The rod carries the force of a 63 mm air cylinder to the customer's load, and a clamp grips it anywhere along its stroke. Distances count back from its front shoulder.
- Front: M16 x 1.5, 32 mm long; spanner size 17 just behind the shoulder.
- Running part: bushes with bores of 20.00 to 20.11 mm, a 20 mm lip seal, and clamp jaws with 20.05 mm holes.
- From 208.2 back: a stack of piston and sleeves, bore 14 mm, 90.8 mm long, then an M12 x 1.25 flange nut 12 mm high, tightened to 15 kN. Nothing may reach beyond 312.7.
- Air thrust up to 3.1 kN; up to 8.5 kN for milliseconds at the end stops.
- The jaws are brass. Their edges press on the surface with 11.5 kN each and must not dent it.
- Moist air, -10 to +80 °C. The maker has no hardening furnace.
- 5,000 a year.

The jaws' edges decide the material. Soft bar would be dented and would then cut the seal. I take 420 stainless bar bought quenched and tempered, with a proof stress of about 600 MPa. It resists rust and needs no furnace.

Both ends are turned and threaded, the 17 mm flats are milled 9 mm long, and the running surface is ground to 19.97 mm, free in the tightest bush. A chamfer at the front leads it into seal and jaws, but the flats cut through it. If they ended square, each would leave a sharp step, 1.5 mm up to the running surface, which could cut the seal's lip as the rod is pushed through. So each flat runs out in a ramp that rises 1 in 2 over 3 mm, a little gentler than the chamfer. After grinding, the ramps' upper edges are polished and the flats' long edges deburred.

The rear stub is 13.96 mm across, and the step from 19.97 mm is the shoulder for the stack. Its thread starts 1 mm before the stack ends, so the nut pulls tight. The weakest section is the 10.2 mm thread relief: 15 kN on 82 mm² is 184 MPa. The preload stays above the 8.5 kN peak. The stub ends at 312.2, half a millimetre inside its limit.

The part in CadQuery (millimetres):

```python
"""Piston rod."""

import cadquery as cq

STROKE = 80
TRAVEL = STROKE + 0.2  # between the stops: the stroke may be long, never short
ROD_THREAD = (16, 1.5)  # ISO 15552 KK
PISTON_THREAD = (12, 1.25)
BLOCK_L = 76
CAP_L = 35.6
BARREL_L = 121 + STROKE - 2 * CAP_L
PILOT_L = 7.4
BUFFER_T = 3.5
BUFFER_PROUD = 1
BUFFER_SEAT_L = BUFFER_T - BUFFER_PROUD
PISTON_L = BARREL_L - 2 * PILOT_L - TRAVEL - 2 * BUFFER_PROUD
PISTON_BORE = 14
CUSHION_L = 31.5
ROD_D = 19.97  # ground to 19.967 to 19.980: h8 for the clamp, and f7 for the bushes
ROD_THREAD_L = 32  # ISO 15552 AM
ROD_SHOULDER = 37  # ISO 15552 WH
ROD_RELIEF_D, ROD_RELIEF_L, ROD_RELIEF_R = 13.8, 3, 1
ROD_FLATS, ROD_FLATS_L = 17, 9
FLATS_RAMP = 2  # length per height of the ramp behind each flat, which lifts the seal's lip; its upper edge is polished
STACK_L = PISTON_L - 2 * BUFFER_SEAT_L + 2 * CUSHION_L
ROD_L = ROD_SHOULDER + BLOCK_L + CAP_L + PILOT_L + TRAVEL + BUFFER_T - CUSHION_L  # between its shoulders
STUB_D, STUB_L = PISTON_BORE - 0.04, STACK_L - 3.5
STUB_RELIEF_D, STUB_RELIEF_L = 10.2, 2.5
PISTON_NUT_L = 12
STUB_END = STACK_L + PISTON_NUT_L + 1.2


def turned(points):
    """A turned shape from (diameter, z) points."""
    return (
        cq.Workplane("XZ")
        .polyline([(d / 2, z) for d, z in points])
        .close()
        .revolve(360, (0, 0, 0), (0, 1, 0))
    )


major, stub_major = ROD_THREAD[0], PISTON_THREAD[0]
stub_thread = -ROD_L - STUB_L - STUB_RELIEF_L
rod = turned([
    (0, ROD_THREAD_L), (major - 2.4, ROD_THREAD_L), (major, ROD_THREAD_L - 1.2), (major, ROD_RELIEF_L + 1.1), (ROD_RELIEF_D, ROD_RELIEF_L), (ROD_RELIEF_D, 0),
    (ROD_D - 1.2, 0), (ROD_D, -1),  # lead-in for seal and jaws
    (ROD_D, -ROD_L + 0.3), (ROD_D - 0.6, -ROD_L), (STUB_D, -ROD_L), (STUB_D, -ROD_L - STUB_L + 1.5), (stub_major, -ROD_L - STUB_L),
    (STUB_RELIEF_D, -ROD_L - STUB_L), (STUB_RELIEF_D, stub_thread), (stub_major, stub_thread), (stub_major, -ROD_L - STUB_END + 1), (stub_major - 2, -ROD_L - STUB_END), (0, -ROD_L - STUB_END),
])

# both ends of the thread relief
rod = (
    rod.edges("%CIRCLE")
    .filter(lambda e: abs(e.radius() - ROD_RELIEF_D / 2) < 0.001)
    .fillet(ROD_RELIEF_R)
)

# the flats and their ramps
flat = (
    cq.Workplane("YZ")
    .polyline([
        (ROD_FLATS / 2, 0),
        (ROD_FLATS / 2, -ROD_FLATS_L),
        (ROD_FLATS / 2 + 4, -ROD_FLATS_L - 4 * FLATS_RAMP),
        (ROD_FLATS / 2 + 4, 0),
    ])
    .close()
    .extrude(ROD_D / 2, both=True)
)
rod = rod.cut(flat).cut(flat.mirror("XZ"))

result = rod
```
